Two sheet steel cable trays butt end to end, and their side walls must stay in line. A plastic cable chain runs inside, 13 mm from the walls, and would catch on a step. Please design the piece that joins the walls on one side; each machine has two such joints, so 240 a year.

The walls are 2 mm thick and 65 mm high, measured from the tray's underside, and the bend at the bottom takes up the first 4 mm. Each wall has two 6.6 mm holes for M6 x 12 screws, 13 mm from the joint, at heights of 20 and 50 mm. The outside of the wall is free.

A floor support under the joint carries the weight, so this piece only resists knocks from boots and pallet trucks. It must come off with hand tools when the track is moved.

Nothing but alignment is asked, so a flat plate on the outside of the walls is enough. Inside, it would be one more edge beside the chain; the screws' nuts already stand there, and the screw ends pass it with 5 mm to spare.

It is 2 mm DC01, the same thickness as the walls: a thinner strip would be the soft place in the line. The plate is 50 mm long and 55 mm high. Centred on the screws, it runs from 7.5 to 62.5 mm up the wall. That keeps it flat above the bend and just below the top edge.

Four 6.6 mm holes match the trays, 26 mm apart along the wall and 30 mm in height. Two screws on each side of the joint stop either wall from swivelling. The corners are rounded at 10 mm, so they don't snag a trouser leg or a sling.

Laser cutting makes outline and holes in one pass. The plate is then powder coated.

The part in build123d (millimetres):

```python
"""Tray splice. The origin lies at the joint, on the wall's outside, 35 mm above the tray's underside; Z points up and Y into the tray."""

import math
from collections import namedtuple
from build123d import *

FAR = (0, 1, 0)
BOTH = (-1, 1)
HANGING = (Align.CENTER, Align.CENTER, Align.MAX)
CLEAR = {4: 4.5, 5: 5.5, 6: 6.6, 8: 9, 10: 11, 12: 13.5, 16: 18}
Holes = namedtuple("Holes", "d depth way at blind", defaults=[False])  # a pattern: size, depth, direction, mouths
SPLICE_L = 50
SPLICE_H = 55
SPLICE_T = 2
SPLICE_R = 10
SPLICE_HOLES = Holes(CLEAR[6], SPLICE_T, FAR, [(a * 13, -SPLICE_T, b * 15) for a in BOTH for b in BOTH])


def facing(point, way, back=0):
    """The place of a hole or screw that points along way, drawn back from its mouth."""
    return Plane(Vector(point) - Vector(way) * back, z_dir=-Vector(way)).location


def mouths(holes, back=0):
    return Locations(*[facing(point, holes.way, back) for point in holes.at])


def drilled(holes, d=None, depth=None):
    """Cuts a pattern of plain holes; blind ones end in the drill's point."""
    r, depth = (d or holes.d) / 2, depth or holes.depth
    with mouths(holes):
        Cylinder(r, depth, align=HANGING, mode=Mode.SUBTRACT)
    if holes.blind:
        with mouths(holes, -depth):
            Cone(0, r, r * math.tan(math.radians(31)), align=HANGING, mode=Mode.SUBTRACT)


with BuildPart() as splice:
    with BuildSketch(Plane.XZ):
        RectangleRounded(SPLICE_L, SPLICE_H, SPLICE_R)
    extrude(amount=SPLICE_T)
    drilled(SPLICE_HOLES)

result = splice.part
```
